A motion platform stands on a welded six-sided ring. Behind each short side a cross-member ties the two long sides together and stands on two levelling feet. Datum: the middle of its length, on its centre line, at the underside.

- Its ends butt against the faces of two 60 mm high tubes, level with it. These faces are 475 mm apart on the centre line and close toward the ring's outside, each at 30° from square.
- The short-side tube, 60 mm high, lies against its outer face, 30 mm from the centre line.
- A 10 mm plate lies across both tubes, 60 mm up. It carries two leg joints, 217 mm either side of the middle.
- Pads 60 mm wide are welded under it for levelling feet, whose M12 studs stand at ±135 mm. The studs rise up to 30 mm above the underside.
- Each joint presses down with up to 3,600 N.
- Indoors; 180 a year.

The neighbours ask for a 60 mm high member with a flat top, a flat outer side and room inside for the foot studs. Square tube 60 × 60 × 3 in S235 gives all of that from a saw cut, and it welds to the ring. Both ends are mitred at 30°, 475 mm apart on the centre line.

Two 14 mm holes at ±135 mm pass the M12 studs. They go through the lower wall only, so the top stays whole under the joint plate.

The joints stand 82 mm outside the feet. If this tube took a joint's load alone, 3,600 N × 82 mm = 295 N m on about 9.7 cm³ at the drilled section is 30 MPa, far below the steel's 235. The powder coat follows after the ring is welded.

CAD program (FreeCAD, mm):

```python
"""Base inner tube. The origin is at the middle of its height, 30 above the brief's datum; -y points to the ring's outside."""

import math
import FreeCAD as App
import Part
from FreeCAD import Vector


def sin(angle):
    return math.sin(math.radians(angle))


def cos(angle):
    return math.cos(math.radians(angle))


def tan(angle):
    return math.tan(math.radians(angle))


def hexagon_apothems(long, short):
    """From the middle to the long and to the short sides of a three-cornered hexagon."""
    return (long + 2 * short) * tan(30) / 2, (2 * long + short) * tan(30) / 2


def half_chord(radius, apothem):
    """Half the length, at that radius, of a line that runs across a corner between two sides at that apothem."""
    return (apothem - radius * sin(30)) / cos(30)


BASE_LONG, BASE_SHORT, BASE_TUBE = 1090, 510, 60
BASE_LONG_R, BASE_SHORT_R = hexagon_apothems(BASE_LONG, BASE_SHORT)
BASE_INNER_R = BASE_SHORT_R - 1.5 * BASE_TUBE
BASE_INNER_CUT = (BASE_TUBE, 2 * half_chord(BASE_INNER_R, BASE_LONG_R - BASE_TUBE), (-30, 30))
FOOT_X = 135
FOOT_HOLE = 14


def holes(shape, points, d, z0, z1):
    return shape.cut([Part.makeCylinder(d / 2, abs(z1 - z0), Vector(x, y, min(z0, z1))) for x, y in points])


def rounded_bar(size, length, corner):
    bar = Part.makeBox(length, size, size, Vector(-length / 2, -size / 2, -size / 2))
    return bar.makeFillet(corner, [e for e in bar.Edges if abs(e.CenterOfMass.x) < 1])


def sawn(size, length, mitres=(0, 0), wall=3, corner=7):
    """A length of square tube along x. A mitre leans its end over y."""
    stock = length + 4 * size
    bar = rounded_bar(size, stock, corner).cut(rounded_bar(size - 2 * wall, stock, corner - wall))
    left, right = [
        [Vector(end * length / 2 + y * tan(mitre), y, -size) for y in (-size, size)]
        for end, mitre in zip((-1, 1), mitres)
    ]
    outline = Part.makePolygon([left[0], right[0], right[1], left[1], left[0]])
    return bar.common(Part.Face(outline).extrude(Vector(0, 0, 2 * size)))


tube = sawn(*BASE_INNER_CUT)
tube = holes(tube, [(-FOOT_X, 0), (FOOT_X, 0)], FOOT_HOLE, -BASE_TUBE, 0)  # for the studs of the feet

result = tube.removeSplitter()
Part.show(result)
```
